In a two-finger claw, one servo moves both fingers. This part sits on the servo's horn, carries one finger and turns the opposite crank, which carries the other.

Datum: the servo's axis. The horn is 20 mm across, with M3 threads at 7 mm radius, and a centre screw whose 5.6 mm head stands up 2.4 mm. The finger's pivot, an M3 screw that must run with little play, is 30.5 mm out. The opposite crank turns on a parallel axis 28.5 mm away, at the same speed in reverse. Its teeth are involute: module 1.5, 20°, 19 to the full circle.

The finger's arm moves from straight ahead to 62° outward; the line to the other axis is square to straight ahead. The servo stalls at 1.47 N m at 6 V and at 1.67 N m at 7.4 V. Half of that goes to the other crank when both fingers grip, and all of it when only the other finger is blocked. 300 a year, running dry.

At worst the whole stall torque passes through the teeth: 1.67 N m / 14.25 mm = 117 N on a 2 mm face, or about 125 MPa at the root. Even 5052-H32 sheet yields only near 190 MPa. Strength is no problem, but the flanks slide dry. So I take 7075-T6, harder than ordinary sheet alloys, and mill the outline for smooth, square flanks.

The arm turns through only 62°, so seven of the 19 teeth are cut, from 75° to 189° round from the arm. Contact runs from about 90° to 152°, which leaves at least one tooth beyond each end. The roots are full rounds, 1.35 modules deep: a cutter gets in, and the mating tips don't touch bottom. Backlash is 0.2 mm.

Two 3.2 mm holes on the arm's line take the horn's screws, and an 8 mm hole clears the centre screw's head. The arm is 9.6 mm wide and ends in a 3.05 mm pivot hole, close on the M3 screw.

The model, in build123d:

```python
"""Drive crank."""

import math
from build123d import *

SHEET = 2
M3_HOLE = 3.2  # ISO 273, fine
PIVOT_HOLE = 3.05  # reamed, for the M3 screws that are the claw's pivots
HUB_HOLE = 8  # clears a horn's centre screw
HORN_PCR = 7  # 25T disc horn: four M3 on a circle of 14
MODULE, GEAR_TEETH, CUT_TEETH, PRESSURE_ANGLE, BACKLASH = 1.5, 19, 7, 20, 0.2
DEDENDUM = 1.35 * MODULE  # of full round roots, which take the cutter and clear the tips' corners
FIRST_TOOTH = 75
GEAR_X = MODULE * GEAR_TEETH / 2
CRANK_L, CRANK_R, CRANK_SHOULDER, CRANK_FILLET = 30.5, 4.8, (17, 45), 2


def polar(radius, angle, centre=(0, 0)):
    return Vector(centre) + Vector(radius, 0).rotate(Axis.Z, angle)


def near(shapes, *points):
    """The vertex or edge nearest to each point."""
    return [shapes.sort_by_distance(Vector(p))[0] for p in points]


def crank_outline(first_tooth):
    """A disc with an arm along x and involute teeth with round roots on part of its rim."""
    pitch, base_r, tip_r = 360 / GEAR_TEETH, GEAR_X * math.cos(math.radians(PRESSURE_ANGLE)), GEAR_X + MODULE
    involute = lambda r: math.degrees(math.tan(a := math.acos(base_r / r)) - a)
    half = lambda r: pitch / 4 - math.degrees(BACKLASH / 4 / GEAR_X) + involute(GEAR_X) - involute(r)
    disc_r = GEAR_X - DEDENDUM
    heel, shoulder, cheek = Vector(math.sqrt(disc_r**2 - CRANK_R**2), -CRANK_R), Vector(CRANK_SHOULDER[0], CRANK_R), polar(disc_r, CRANK_SHOULDER[1])
    with BuildSketch() as outline:
        with BuildLine():
            Line(heel, (CRANK_L, -CRANK_R))
            ThreePointArc((CRANK_L, -CRANK_R), (CRANK_L + CRANK_R, 0), (CRANK_L, CRANK_R))
            Polyline((CRANK_L, CRANK_R), shoulder, cheek)
            RadiusArc(cheek, polar(disc_r, first_tooth - pitch / 2), -disc_r)
            for tooth in (first_tooth + k * pitch for k in range(CUT_TEETH)):
                for side in (-1, 1):
                    flank = [polar(r, tooth + side * half(r)) for r in (base_r, GEAR_X, tip_r)]
                    root = tooth + side * pitch / 2
                    TangentArc(polar(disc_r, root), flank[0], tangent=polar(1, root - side * 90))
                    ThreePointArc(*flank)
                RadiusArc(polar(tip_r, tooth - half(tip_r)), polar(tip_r, tooth + half(tip_r)), -tip_r)
            ThreePointArc(polar(disc_r, tooth + pitch / 2), (0, -disc_r), heel)
        make_face()
        fillet(near(outline.vertices(), heel, shoulder), CRANK_FILLET)
        with Locations((-HORN_PCR, 0), (HORN_PCR, 0)):
            Circle(M3_HOLE / 2, mode=Mode.SUBTRACT)
        with Locations((CRANK_L, 0)):
            Circle(PIVOT_HOLE / 2, mode=Mode.SUBTRACT)
    return outline.sketch


outline = crank_outline(FIRST_TOOTH)
with BuildPart() as crank:
    extrude(outline, SHEET / 2, both=True)
    Hole(HUB_HOLE / 2)

result = crank.part
```
